A pilot reads the drone's status from a coloured light under its belly. Your part brings that light out and closes the hole.

The hole is in the flat floor of a round blister that hangs about 6 below the belly. Measure from that floor's outer face, z = 0, upward into the body. The wall is 1.4 thick with a round hole of 7.2. A circuit board lies above, its underside at z = 9.1, with an LED that shines down over the hole. The two posts that carry the board leave a circle of 9 free round the hole's axis. The part goes in from inside, before the board, and must not be able to fall out.

The light should be visible from the side too, not only from straight below. There is no load but handling and grass. Expect sun, dust and 40 °C. We build 40,000 aircraft a year.

It must pass light and be tough, so I mould it in polycarbonate, UV-stabilised because a plain grade yellows in the sun. The grade is milky and light-diffusing, because through a clear lens the light would hardly show from the side.

The visible end is 7 mm across, which leaves 0.1 mm all round in the hole for adhesive. It ends in a dome 1.2 mm proud of the blister. In clear plastic, this dome's radius of 5.7 mm focuses at about 9.7 mm, close to the LED's distance, so the light would leave as a narrow beam straight down. In milky plastic the whole dome glows, and its 1.2 mm can be seen from the side.

A flange, 8.6 mm across and 1.2 mm thick, rests on the inside of the wall. It cannot pass the 7.2 mm hole, so the lens stays in even if the glue fails. It also just fits the 9 mm circle between the posts.

Above the flange a tube rises to z = 8.5, 0.6 mm short of the board. It surrounds the LED's light, but cannot keep all of it out of the body: its milky wall throws back only part of what strikes it. Whether the dome is then bright enough in sunlight must be tried with the real LED. Its bore widens from 4.6 mm at the bottom to about 4.85 mm, so the core pulls out. The mould is fed at the tube's hidden end, away from the dome.

CAD program (build123d, mm):

```python
"""Light lens, in milky polycarbonate: a clear dome would send the light straight down."""

import math
from build123d import *

WALL = 1.4
DRAFT = 0.6
BLISTER_Z = 82.5
LIGHT_Z = 91.6
LENS_D, LENS_BORE, LENS_FLANGE, LENS_DOME, LENS_GAP = 7, 4.8, 8.6, 1.2, 0.6


def post(d, z0, z1, draft=DRAFT):
    """A round post, d across at z0, that grows by the draft toward z1."""
    way = math.copysign(1, z1 - z0)
    return Solid.make_cone(d / 2, d / 2 + abs(z1 - z0) * math.tan(math.radians(draft)), abs(z1 - z0), Plane((0, 0, z0), x_dir=(1, 0, 0), z_dir=(0, 0, way)))


def rod(d, z0, z1):
    return Solid.make_cylinder(d / 2, abs(z1 - z0), Plane((0, 0, min(z0, z1))))


top = LIGHT_Z - BLISTER_Z - LENS_GAP
with BuildPart() as lens:
    with BuildSketch(Plane.XZ):
        with BuildLine():
            TangentArc((0, -LENS_DOME), (LENS_D / 2, 0), tangent=(1, 0))
            Polyline((LENS_D / 2, 0), (LENS_D / 2, WALL), (0, WALL), (0, -LENS_DOME))
        make_face()
    revolve(axis=Axis.Z)
    add([rod(LENS_FLANGE, WALL, WALL + 1.2), post(LENS_D, top, WALL + 1.2)])
    add(post(LENS_BORE - 0.2, WALL, top, 1), mode=Mode.SUBTRACT)

result = lens.part
```
